A suction fan's motor hangs above its impeller in the outgoing air. This piece holds the motor, leads that air past it and cools it.

Datum: fan axis, heights from the base plate.
- Motor: 36 mm diameter, 48 long, face at 41.5, pointing down. Boss 12 mm; four M3 on a 25 mm circle. 0.3 N m peak, about 60 W of heat.
- Impeller: 72 mm, top at 36, 33,000 rpm; its air leaves with a strong swirl.
- Below: a ring with an 81.96 mm spigot, shoulder at 24, top at 27.
- Above: a casing, 86 outside and 83 in its bore, rests at 45 and is centred here; it narrows to 73 at height 68.
- The outlet piece on top has a key 5.6 mm wide, at 300°, reaching down to 64.5, which stops rotation. Its pod surrounds the motor from 62 up, with a bore of 42; what holds the motor must fit inside.
- 40 l/s upward; a 12 mm finger mustn't reach the impeller.
- 180 a year.

Heat and concentricity both ask for metal in one piece. I turn it from 6061: skirt, spigot and motor cup are round, and only the air passages and a notch are milled.

The cup fits the motor with 0.1 mm for thermal paste and covers 26.5 mm of its length, with a wall of about 2.5 mm. A 4 mm floor takes the countersunk screws.

The air passes the web between 44 and 80 mm diameter, through 18 openings. The vanes between them are 1.5 mm thick and 10 mm high; they straighten the swirl, carry the cup and give off its heat. The largest circle that fits an opening is about 10.5 mm, so a 12 mm finger stays out. The corner radius of 2.7 mm nearly fills the narrow inner ends.

A notch 6 mm wide and 4 mm deep in the cup's rim takes the key. How warm the motor runs has to be tested.

The model, in CadQuery:

```python
"""Fan motor mount. The motor stands in its cup in thermal paste. The vanes take the swirl out, give the motor's heat to the air, and keep fingers from the impeller."""

import math
import cadquery as cq

CLEAR = {2.5: 2.9, 3: 3.4, 4: 4.5, 5: 5.5, 6: 6.6, 8: 9}  # ISO 273 medium
SINK = 2.24  # ISO 10642 head, times the thread
LEAD_IN = 0.4
FAN_D = 86
FAN_BORE = 82
SHROUD_Z = 27
MOUNT_Z, MOUNT_TOP, CUP_D, CUP_TOP, CUP_NOTCH = 37.5, 47.5, 41, 68, (6, 4)  # the motor mount's web and its cup
GUIDE_VANES, GUIDE_T, GUIDE_D, GUIDE_R = 18, 1.5, (44, 80), 2.7
RING_Z = 45
RING_BORE = 83
FAN_MOTOR_D = 36
FAN_MOTOR_Z = 41.5
FAN_MOTOR_BOSS = 12
FAN_MOTOR_PCD = 25


def polar(radius, angle):
    return radius * math.cos(math.radians(angle)), radius * math.sin(math.radians(angle))


SEAT_SHOULDER = SHROUD_Z - 3
FAN_MOTOR_HOLES = [polar(FAN_MOTOR_PCD / 2, 90 * k) for k in range(4)]
LEAD_ANGLE = 300
CUP_BORE, MOUNT_HOLE = FAN_MOTOR_D + 0.1, FAN_MOTOR_BOSS + 0.5
MOUNT_UNDERSIDE = [(FAN_BORE / 2 + LEAD_IN, SEAT_SHOULDER), (FAN_BORE / 2, SEAT_SHOULDER + LEAD_IN), (FAN_BORE / 2, MOUNT_Z)]
MOUNT_CUP = [(CUP_BORE / 2 + LEAD_IN, CUP_TOP), (CUP_BORE / 2, CUP_TOP - LEAD_IN), (CUP_BORE / 2, FAN_MOTOR_Z)]
MOUNT_OUTSIDE = [(CUP_D / 2 - LEAD_IN, CUP_TOP), (CUP_D / 2, CUP_TOP - LEAD_IN), (CUP_D / 2, MOUNT_TOP), (RING_BORE / 2 - 0.02 - LEAD_IN, MOUNT_TOP), (RING_BORE / 2 - 0.02, MOUNT_TOP - LEAD_IN),
                 (RING_BORE / 2 - 0.02, RING_Z), (FAN_D / 2, RING_Z)]

mount = (
    cq.Workplane("XZ")
    .polyline([*MOUNT_OUTSIDE, (FAN_D / 2, SEAT_SHOULDER), *MOUNT_UNDERSIDE, (MOUNT_HOLE / 2, MOUNT_Z), (MOUNT_HOLE / 2, FAN_MOTOR_Z), *MOUNT_CUP[::-1]])
    .close()
    .revolve(360, (0, 0, 0), (0, 1, 0))
)

# one passage, between the vane on +x and the next
pitch = 360 / GUIDE_VANES
inner, outer = GUIDE_D[0] / 2, GUIDE_D[1] / 2
inner_angle, outer_angle = [math.degrees(math.asin(GUIDE_T / 2 / r)) for r in (inner, outer)]
passage = (
    cq.Workplane("XY", origin=(0, 0, MOUNT_Z))
    .moveTo(*polar(inner, inner_angle))
    .lineTo(*polar(outer, outer_angle))
    .threePointArc(polar(outer, pitch / 2), polar(outer, pitch - outer_angle))
    .lineTo(*polar(inner, pitch - inner_angle))
    .threePointArc(polar(inner, pitch / 2), polar(inner, inner_angle))
    .close()
    .extrude(MOUNT_TOP - MOUNT_Z)
    .edges("|Z")
    .fillet(GUIDE_R)
)
passages = cq.Workplane("XY").polarArray(0, 0, 360, GUIDE_VANES).eachpoint(lambda loc: passage.val().moved(loc))
mount = mount.cut(passages)

# the motor's screws, countersunk from below
mount = (
    mount.copyWorkplane(cq.Workplane(cq.Plane(origin=(0, 0, MOUNT_Z), xDir=(1, 0, 0), normal=(0, 0, -1))))
    .pushPoints(FAN_MOTOR_HOLES)
    .cskHole(CLEAR[3], SINK * 3, 90, FAN_MOTOR_Z - MOUNT_Z)
)

# the outlet's key takes the motor's torque here
notch = (
    cq.Workplane("XY", origin=(CUP_D / 2, 0, CUP_TOP - CUP_NOTCH[1]))
    .box(CUP_D / 2, *CUP_NOTCH, centered=(True, True, False))
    .rotate((0, 0, 0), (0, 0, 1), LEAD_ANGLE)
)
mount = mount.cut(notch)

result = mount
```
